- Output gear of a right-angle drive in a robot's wrist. It turns the input shaft of the tilt axis's reducer.
- Datum: the crossing point of the two gear axes, distances along this gear's own axis.
- Mate: mitre gear, module 5, 16 teeth, 25° pressure angle, 14 mm face, ratio 1:1 at 90°.
- The reducer's shaft has an external spline, module 1, 18 teeth, 25°, 19.4 mm outside. It ends 34 mm from the datum and has its shoulder at 56.5 mm. Shims of 0.5 mm lie against the shoulder. The shaft's end has an M8 thread, used with a 28 mm washer.
- Gear and shaft go in together through a 92 mm bore.
- Torque 27 N m rated, 67 N m peak, both ways; 1,180 rpm; greased.
- Backlash is set with the shims, so the gear must come off again.
- 2,000 needed each year.

The reducer guides its own input shaft, so this gear needs no journal. It is a short toothed disc with a hub, 28 mm long in all.

The tips are 86 mm across and pass the 92 mm bore with 3 mm to spare all round. Behind the teeth a 44 mm hub runs back to 56 mm and rests on the shims.

The bore is a broached spline over the full length. At 67 N m its 18 teeth share 67 / 0.009 = 7.4 kN, about 13 MPa on their flanks, so a key or a press fit is not needed and the gear slides off for shimming.

Its front face lies 33.6 mm from the datum, about 0.5 mm beyond the shaft's end. The M8 screw and washer therefore clamp the gear against the shims and do not bottom on the shaft.

I turn the blank from 16MnCr5, mill the teeth, broach, case-harden, and lap the gear with its mate.

The model, in FreeCAD:

```python
"""J5 mitre wheel."""

import math

import FreeCAD as App
import Part
from FreeCAD import Vector


class Gear:
    def __init__(self, module, teeth, pressure=20, backlash=0.07, blank=0):
        self.module = module
        self.teeth = teeth
        self.pressure = pressure
        self.backlash = backlash  # off each gear of a ground pair
        self.blank = blank  # outside diameter, where the tips are cut back

    @property
    def pitch_d(self):
        return self.module * self.teeth

    @property
    def tip_d(self):
        return self.blank or self.pitch_d + 2 * self.module


J6_SPLINE = Gear(1, 18, 25, 0.06, 19.4)
LARGE_MITRE = Gear(5, 16, 25, 0.1)
MITRE_FACE = 14
MITRE_BACK = 48


def polar(radius, angle):
    return radius * math.cos(math.radians(angle)), radius * math.sin(math.radians(angle))


def half_tooth(gear, radius, backlash):
    """Half the angle that an involute tooth takes at a radius, in degrees."""
    alpha = math.radians(gear.pressure)
    roll = math.acos(min(gear.pitch_d / 2 * math.cos(alpha) / radius, 1))
    return math.degrees((math.pi * gear.module / 2 - backlash) / gear.pitch_d + math.tan(alpha) - alpha - math.tan(roll) + roll)


def spline_bore(spline):
    return spline.pitch_d - 1.4 * spline.module


def spline_socket(spline):
    """The corners of a broached spline."""
    flank = [(r, half_tooth(spline, r, -0.03)) for r in (spline_bore(spline) / 2 - 0.1, spline.pitch_d / 2, spline.tip_d / 2 + 0.1)]
    return [polar(r, 360 * k / spline.teeth + way * half) for k in range(spline.teeth) for way in (-1, 1) for r, half in flank[::-way]]


def broach_spline(spline, start, end):
    corners = [Vector(x, y, start) for x, y in spline_socket(spline)]
    return Part.Face(Part.makePolygon(corners + corners[:1])).extrude(Vector(0, 0, end - start))


MITRE_TIP, MITRE_FORM, MITRE_ROOT = 0.85, -0.6, -1.1  # in modules from the pitch cone; the involute ends at the second


def on_cone(gear, height, share=1.0):
    """Diameter and z of a point on the back cone, so many modules above the pitch cone, scaled toward the apex."""
    rise = height * gear.module * math.sqrt(0.5)
    return round(share * (gear.pitch_d + 2 * rise), 3), round(share * (gear.pitch_d / 2 - rise), 3)


def mitre_toe(gear):
    return 1 - MITRE_FACE / (gear.pitch_d * math.sqrt(0.5))


def mitre_gap(gear, count=7):
    """Points round one tooth gap at the heel, from tip to tip, so many on each involute; the gap is centred on +x."""
    virtual, top = Gear(gear.module, gear.teeth * math.sqrt(2), gear.pressure), MITRE_TIP + 0.1
    corners = []
    for k in range(count):
        h = top + (MITRE_FORM - top) * k / (count - 1)
        half = math.sqrt(2) * (180 / virtual.teeth - half_tooth(virtual, virtual.pitch_d / 2 + h * gear.module, gear.backlash))
        d, z = on_cone(gear, h)
        corners.append((*polar(d / 2, half), z))
    d, z = on_cone(gear, MITRE_ROOT)
    corners.append((d / 2, corners[-1][1] - (MITRE_FORM - MITRE_ROOT) * gear.module * math.tan(math.radians(15)), z))
    return corners + [(x, -y, z) for x, y, z in reversed(corners)]


def mitre_blank(gear, hub, bore, end, c=0.5):
    """The turned wheel, with a chamfer on the hub's end and on both ends of the bore."""
    toe = mitre_toe(gear)
    heel = on_cone(gear, MITRE_ROOT - 0.2)
    inner = on_cone(gear, MITRE_ROOT - 0.2, toe)
    front = inner[1]
    profile = [
        on_cone(gear, MITRE_TIP, toe), on_cone(gear, MITRE_TIP), heel, (heel[0], MITRE_BACK),
        (hub, MITRE_BACK), (hub, end - c), (hub - 2 * c, end),
        (bore + 2 * c, end), (bore, end - c), (bore, front + c), (bore + 2 * c, front), inner,
    ]
    points = [Vector(d / 2, 0, z) for d, z in profile]
    face = Part.Face(Part.makePolygon(points + points[:1]))
    # the seam lies in a tooth gap and in a spline slot, so that it splits no tooth or land
    face = face.rotated(Vector(0, 0, 0), Vector(0, 0, 1), 100)
    return face.revolve(Vector(0, 0, 0), Vector(0, 0, 1), 360)


def mitre_section(gear, share):
    """A tooth gap, so far from the apex toward the heel."""
    d, z = on_cone(gear, 2 * MITRE_TIP)
    *points, peak = [Vector(x, y, z) * (share * gear.pitch_d / (x + z)) for x, y, z in (*mitre_gap(gear), (d / 2, 0, z))]
    left, right = points[:len(points) // 2], points[len(points) // 2:]
    left_flank, right_flank = Part.BSplineCurve(), Part.BSplineCurve()
    left_flank.interpolate(left[:-1])
    right_flank.interpolate(right[1:])
    return Part.Wire([
        left_flank.toShape(),
        Part.makeLine(left[-2], left[-1]),
        Part.makeLine(left[-1], right[0]),
        Part.makeLine(right[0], right[1]),
        right_flank.toShape(),
        Part.makeLine(right[-1], peak),
        Part.makeLine(peak, left[0]),
    ])


def mitre_gaps(gear):
    gap = Part.makeLoft([mitre_section(gear, share) for share in (mitre_toe(gear) - 0.01, 1.01)], True, True)
    return [gap.rotated(Vector(0, 0, 0), Vector(0, 0, 1), (k + 0.5) * 360 / gear.teeth) for k in range(gear.teeth)]


J5_WHEEL_END = 56

wheel = mitre_blank(LARGE_MITRE, 44, spline_bore(J6_SPLINE), J5_WHEEL_END)
wheel = wheel.cut(mitre_gaps(LARGE_MITRE))
wheel = wheel.cut(broach_spline(J6_SPLINE, 0, J5_WHEEL_END))

result = wheel
Part.show(result)
```
